This control surface steers the left side of a small flying wing. Datum: the inner end of the hinge line, at the wing's flat underside; sizes in mm.

- The cut-out in the wing is 149 long spanwise and starts 1 inboard of the datum. The hinge line is swept 12°.
- The wing's face stands 0.5 ahead of the hinge line and leans forward by 0.8 over a height of 3.8.
- The fixed trailing edge beside it is 26 behind the hinge.
- Hinge: adhesive film under the joint, reaching 9.5 back, and ribbon in the gap above.
- Travel: 31° up, 26° down.
- A control horn, 35.5 outboard, has a 1.8 thick blade through the surface and a 12.5 x 16 x 1 flange beneath.
- A stiffening strip, 1.5 x 1.2 x 140, lies 12.5 behind the hinge, above that flange.
- Hinge moment: 19 N mm at 30 m/s.
- At rest it must give some nose-up trim.
- 3,000 a year.

Low mass and tolerance of knocks lead to steam-moulded EPP bead foam, with the strip taking the bending.

The surface is 147 mm long, so 1 mm stays free at each end. Its front face starts 0.5 mm behind the hinge and leans back 0.8 mm. With the wing's own lean this forms a vee, and at 31 degrees up the top corner still clears the wing by about 0.4 mm.

The underside is flat to 14.5 mm behind the hinge, more than the film needs. Behind that it rises, and the top climbs from 3.8 to 4.9 mm. This reflex gives the nose-up trim. The trailing edge stays 3 mm thick, because beads fill a thin edge badly.

The strip's slot is 2.3 mm deep, so the strip lies above the horn's flange, which has its own 1 mm recess. The horn's slot is open at the front and goes right through.

CAD program (build123d, mm):

```python
"""Left elevon."""

import functools
import math
from build123d import *

GLUE = 0.1  # bond line
HINGE_X = 64
HINGE_SWEEP = 12
ELEVON_Y = (57, 204)
ELEVON_CHORD, ELEVON_T, ELEVON_EDGE, REFLEX = 26, 3.8, 3, 1.1
HINGE_GAP = 0.5
HINGE_BEVEL = 0.8
STRIP_AT, STRIP_W, STRIP_H, STRIP_LENGTH = 12.5, 1.5, 1.2, 140  # elevon spar
ROD_Y = 92.5
PIN_X = 48
HORN_FOOT_T = 1.8
HORN_BACK = 13
HORN_FLANGE = (12.5, 16, 1)  # under the elevon, against its spar
HINGE_WAY = Vector(-math.sin(math.radians(HINGE_SWEEP)), math.cos(math.radians(HINGE_SWEEP)), 0)
STRIP_Z = HORN_FLANGE[2] + GLUE


def hinge_x(y):
    return HINGE_X - y * math.tan(math.radians(HINGE_SWEEP))


def across(y):
    """The plane of a rib: sketches on it are drawn in x and z."""
    return Plane.XZ.offset(-y)


def elevon_section():
    """In x and z from the hinge: flat under the tape, then reflexed."""
    top = ELEVON_T + REFLEX
    return [(-HINGE_GAP, 0), (-HINGE_GAP - HINGE_BEVEL, ELEVON_T), (-ELEVON_CHORD + 0.3, top), (-ELEVON_CHORD, top - ELEVON_EDGE), (-STRIP_AT - 2, 0)]


def strip_place():
    """The middle of the elevon spar's slot at the underside, from the hinge's inner end."""
    return Location(HINGE_WAY * ((ELEVON_Y[1] - ELEVON_Y[0]) / 2 / HINGE_WAY.Y) - Vector(STRIP_AT, 0, 0), (0, 0, HINGE_SWEEP))


@functools.cache
def elevon_blank():
    """With the slots for its spar and the horn."""
    with BuildPart() as elevon:
        with BuildSketch(across(0)):
            Polygon(*elevon_section(), align=None)
        extrude(amount=(ELEVON_Y[1] - ELEVON_Y[0]) / HINGE_WAY.Y, dir=HINGE_WAY)
        with Locations(strip_place()):
            Box(STRIP_W + GLUE, STRIP_LENGTH + 1, 2 * (STRIP_Z + STRIP_H), mode=Mode.SUBTRACT)
        with BuildSketch(Plane.XY.offset(-1)):
            with Locations((PIN_X - HORN_BACK - GLUE - hinge_x(ELEVON_Y[0]), ROD_Y - ELEVON_Y[0])):
                Rectangle(HORN_BACK, HORN_FOOT_T + GLUE, align=(Align.MIN, Align.CENTER))
        extrude(amount=2 * ELEVON_T, mode=Mode.SUBTRACT)
    return elevon.part


def flange_seat():
    """Under the elevon, for the horn's flange."""
    length, width, thick = HORN_FLANGE
    with BuildPart() as seat:
        with Locations((hinge_x(ROD_Y) - hinge_x(ELEVON_Y[0]), ROD_Y - ELEVON_Y[0], 0)):
            Box(2 * (length + 2.5), width + 0.5, 2 * thick)
    return seat.part


@functools.cache
def make_left_elevon():
    """Its origin is the hinge's inner end."""
    with BuildPart() as elevon:
        add(elevon_blank())
        add(flange_seat(), mode=Mode.SUBTRACT)
    return elevon.part


result = make_left_elevon()
```
